Six hinges of a small toy car, for its wheels, arms and side links, share one headed pin, which makes 1.2 million a year. Each goes into a plastic boss with a hole 1.47 mm in diameter and 3.8 mm deep, and must stay there for the toy's life. Outward from the boss face, a plastic eye 2.55 mm long, with a bore of about 2.2 mm, has to turn on it with 0.1 to 0.2 mm of end play, however hard the pin is pushed in. In the side links, three ribs narrow the bore to 2.01 mm, so that friction on the pin holds any pose. The narrowest recess for the head is 3.3 mm wide. A finger that pushes a limb against its stop loads the eye with up to 60 N sideways, and children touch the head.

End play must not depend on the press, so the pin gets a shoulder that seats on the boss. At 2.7 mm long it always leaves 0.15 mm over the eye. Its diameter of 2.1 mm runs in the 2.2 mm bore of wheels and arms, and is 0.09 mm more than the links' ribs leave free, which gives them their friction.

The shank is 1.5 mm thick and 3.6 mm long, tapered at its tip to find the hole, and ends 0.2 mm short of the bottom. A knurl rolled on it after heading does the gripping. With 60 N in the middle of the eye, the shank sees 79/0.33 = 240 MPa, which soft steel bears once extrusion has work-hardened it.

At 1.2 million a year, cold heading in C10C is the obvious way: the shank is extruded and the head upset in two blows, with no chips. The head is 3 mm across, overlaps the eye's bore by 0.4 mm all round and clears the recess. It is 0.8 mm high, domed and rounded at the rim for small fingers.

The model, in CadQuery:

```python
"""Rivet. z points outward from the underside of the head; the boss face is at z = -2.7. The shank is drawn without its knurl."""

import math
import cadquery as cq

RIVET_HEAD_D, RIVET_HEAD = 3, 0.8
RIVET_SHOULDER_D, RIVET_SHOULDER, RIVET_D, RIVET_SHANK = 2.1, 2.7, 1.5, 3.6  # pressed until its shoulder seats on the boss
RIVET_LENGTH = RIVET_SHOULDER + RIVET_SHANK
RIVET_PROFILE = [(0, -RIVET_LENGTH), (RIVET_D / 2 - 0.15, -RIVET_LENGTH), (RIVET_D / 2, 0.3 - RIVET_LENGTH), (RIVET_D / 2, -RIVET_SHOULDER),
    (RIVET_SHOULDER_D / 2, -RIVET_SHOULDER), (RIVET_SHOULDER_D / 2, 0), (RIVET_HEAD_D / 2, 0)]


def make_rivet():
    dome_r = ((RIVET_HEAD_D / 2) ** 2 + 0.25**2) / (2 * 0.25)  # crown centred on the axis, 0.25 high
    dome_mid = (RIVET_HEAD_D / 4, RIVET_HEAD - dome_r + math.sqrt(dome_r**2 - (RIVET_HEAD_D / 4) ** 2))
    return (
        cq.Workplane("XZ")
        .polyline([*RIVET_PROFILE, (RIVET_HEAD_D / 2, RIVET_HEAD - 0.25)])
        .threePointArc(dome_mid, (0, RIVET_HEAD))
        .close()
        .revolve(360, (0, 0, 0), (0, 1, 0))
        .edges("%CIRCLE")
        .filter(lambda edge: abs(edge.radius() - RIVET_HEAD_D / 2) < 0.01)
        .edges(">Z")
        .fillet(0.3)
    )


result = make_rivet()
```
